A rock pick cuts with one hard point, set in the nose of a steel body. The pick turns as it works, so the point wears evenly. Design that point.

Take the flat nose face as height zero.
- Socket: 16.24 mm across, ±0.035 mm, with a flat floor at −17 mm. Its floor corner has a 0.5 mm radius and its mouth a 0.3 mm chamfer.
- The nose face is flat out to at least 20 mm across.
- At least 8 mm of point must stand ahead of the nose.
- Peak loads at the point are 40 kN along the axis and 15 kN across it.
- It works in wet, abrasive rock at −30 to 200 °C.
- The joint must stay sound under blows, and the point must sit centrally without hand fitting.
- We need 100,000 a year.

Rock wears steel too fast, so the point is coarse tungsten carbide with about 10% cobalt. Its shape is round and draws along one axis, which suits pressing point down and sintering.

I braze it in. A 16 mm cylinder leaves 0.12 mm a side for filler. Six ribs, 0.07 mm high, centre it, and three 0.12 mm pips hold the same gap under the base. A 1 mm chamfer leads it in and clears the socket's corner radius.

It stands 9 mm proud. Where the point meets its shoulder, 12.8 mm across, the side peak bends it with 15,000 × 6.5 / 206 = 473 MPa. Stress rises further toward the point, so chipping there is to be tested.

Above the nose, a shoulder tapers to 13.2 mm over 2.5 mm, giving the filler a foot to climb. The point then runs as a convex cone to a 1.2 mm radius, which is less easily chipped than a sharp end. Flat 0.2 mm lands mark where the punches meet the die.

CAD program (OpenSCAD, mm):

```openscad
// Tip. The tip, with z = 0 level with the nose.

$fn = 96;
eps = 0.01;

TIP_D = 16;
TIP_PROUD = 9;
POINT_R = 1.2;
POINT_ARC = 40;
SHOULDER_D = 13.2;  // the point's foot, under the braze
SHOULDER_H = 2.5;
TIP_CHAMFER = 1;  // leads the tip into its socket
LAND = 0.2;  // flat rim on pressed carbide, where the punches meet the die
SOCKET_DEPTH = 17;
BRAZE_GAP = 0.12;  // under and round the tip
PIP_D = 1.2;  // pips stand the tip one gap off the socket's floor
PIP_DRAFT = 45;
TIP_PIPS = 3;
TIP_PIP_CIRCLE_D = 10;
RIBS = 6;  // centre the tip in its socket
RIB_H = 0.07;
RIB_R = 1;

outer = TIP_D / 2;
inner = TIP_D / 2 - LAND;
base = BRAZE_GAP - SOCKET_DEPTH;

function arc(centre, r, from, to, steps) =
    [for (i = [0:steps]) let (a = from + (to - from) * i / steps)
        centre + r * [cos(a), sin(a)]];

module profile() {
    // Buried cylinder with a flat, chamfered base and a tapered shoulder
    side = [[0, base], [inner - TIP_CHAMFER, base], [inner, base + TIP_CHAMFER],
            [outer, base + TIP_CHAMFER], [outer, 0],
            [SHOULDER_D / 2, SHOULDER_H]];

    // Rounded point on a convex cone
    join_angle = 90 - POINT_ARC;
    normal = [cos(join_angle), sin(join_angle)];
    point_centre = [0, TIP_PROUD - POINT_R];
    join = point_centre + POINT_R * normal;
    chord = [SHOULDER_D / 2 - LAND, SHOULDER_H] - join;
    turn = -atan2(chord[1], chord[0]) - POINT_ARC;  // between tangent and chord
    cone_r = norm(chord) / (2 * sin(turn));
    cone = arc(join - cone_r * normal, cone_r, join_angle - 2 * turn, join_angle, 24);
    point = arc(point_centre, POINT_R, join_angle, 90, 16);

    polygon(concat(side, cone, [for (i = [1:len(point) - 1]) point[i]]));
}

module ribs() {
    for (i = [0:RIBS - 1])
        rotate([0, 0, (i + 0.5) * 360 / RIBS])
            translate([TIP_D / 2 + RIB_H - RIB_R, 0, base + TIP_CHAMFER])
                cylinder(h = -(base + TIP_CHAMFER), r = RIB_R);
}

module pips() {
    for (i = [0:TIP_PIPS - 1])
        rotate([0, 0, i * 360 / TIP_PIPS])
            translate([TIP_PIP_CIRCLE_D / 2, 0, -SOCKET_DEPTH])
                cylinder(h = BRAZE_GAP + eps,
                         r1 = PIP_D / 2 - BRAZE_GAP * tan(PIP_DRAFT),
                         r2 = PIP_D / 2 + eps * tan(PIP_DRAFT));
}

union() {
    rotate_extrude() profile();
    // Ribs and pips
    ribs();
    pips();
}
```
